In a tracked rover the two drive gearboxes face each other across the hull, and each carries an overhung sprocket. Design the beam between them, so that a knock on a sprocket doesn't bend the hull walls. We build five a year.

Datum is the axis through both gearboxes. The beam runs along it between two aluminium end discs, 106 mm in diameter, whose inner faces are 262 mm apart. Four M8 screws hold each disc, on an 85 mm circle, one each above, below, ahead and behind. Their heads are 13 mm wide and face the beam, and a key must reach them.

A hand lever stands on the beam. It has two M6 screws, 36 mm left and right of the middle and 10 mm behind the axis, with nuts underneath.

A hard knock bends the beam with 385 Nm, in any direction. It is dry inside the hull.

Bending in any direction calls for a section that is equally strong both ways, and the lever wants a flat top. A square tube gives both.

I take 50 x 50 x 3 mm in aluminium 6061, the same family as the discs, to which it is welded. Its section modulus is about 7,800 mm³ square to the flats, but only 5,900 across the corners, so 385 Nm gives 49 MPa upright or level and 65 MPa on the diagonal. That matters at the welds, where heat brings the yield down to little over 100. At the lever's holes it is about 71 MPa on the diagonal, in metal at full strength.

The screw heads lie opposite the flats, not the corners, and 11 mm stays free beside each for the key.

The tube is sawn to 262 mm. Two 6.6 mm holes go straight through top and bottom, so that long screws and nuts hold the lever without threads in a 3 mm wall. It stays bare, as it is dry there.

CAD program (build123d, mm):

```python
"""Bridge tube."""

from functools import cache
from build123d import *

CLEAR = {3: 3.4, 4: 4.5, 5: 5.5, 6: 6.6, 8: 9, 10: 11, 12: 13}
SHEET = 2
BAR_T = 8
HALF = 280
FRAME_OUT = HALF - 2 * SHEET
TUBE_LENGTH = 2 * (FRAME_OUT - BAR_T)
GEARBOX_HALF = 44
HOUSING_OUT = 232
GEARBOX_OUT = HOUSING_OUT - GEARBOX_HALF
BRIDGE_TUBE, BRIDGE_WALL, BRIDGE_FLANGE, BRIDGE_RING, BRIDGE_SHIM = 50, 3, 9, 3, 1
BRIDGE_OUT = GEARBOX_OUT - GEARBOX_HALF - BRIDGE_RING - BRIDGE_SHIM
BRIDGE_LENGTH = 2 * (BRIDGE_OUT - BRIDGE_FLANGE)
RELEASE_SCREWS = [(10, -36), (10, 36)]


def square_tube(size, wall, length=TUBE_LENGTH):
    with BuildSketch(Plane.XZ) as section:
        RectangleRounded(size, size, 2 * wall)
        RectangleRounded(size - 2 * wall, size - 2 * wall, wall, mode=Mode.SUBTRACT)
    extrude(section.sketch, amount=length / 2, both=True)


@cache
def make_bridge_tube():
    """Ties the two gearboxes together, so that the pull of the tracks doesn't bend the walls."""
    with BuildPart() as tube:
        square_tube(BRIDGE_TUBE, BRIDGE_WALL, BRIDGE_LENGTH)
        with Locations(*RELEASE_SCREWS):
            Hole(CLEAR[6] / 2)
    return tube.part


result = make_bridge_tube()
```
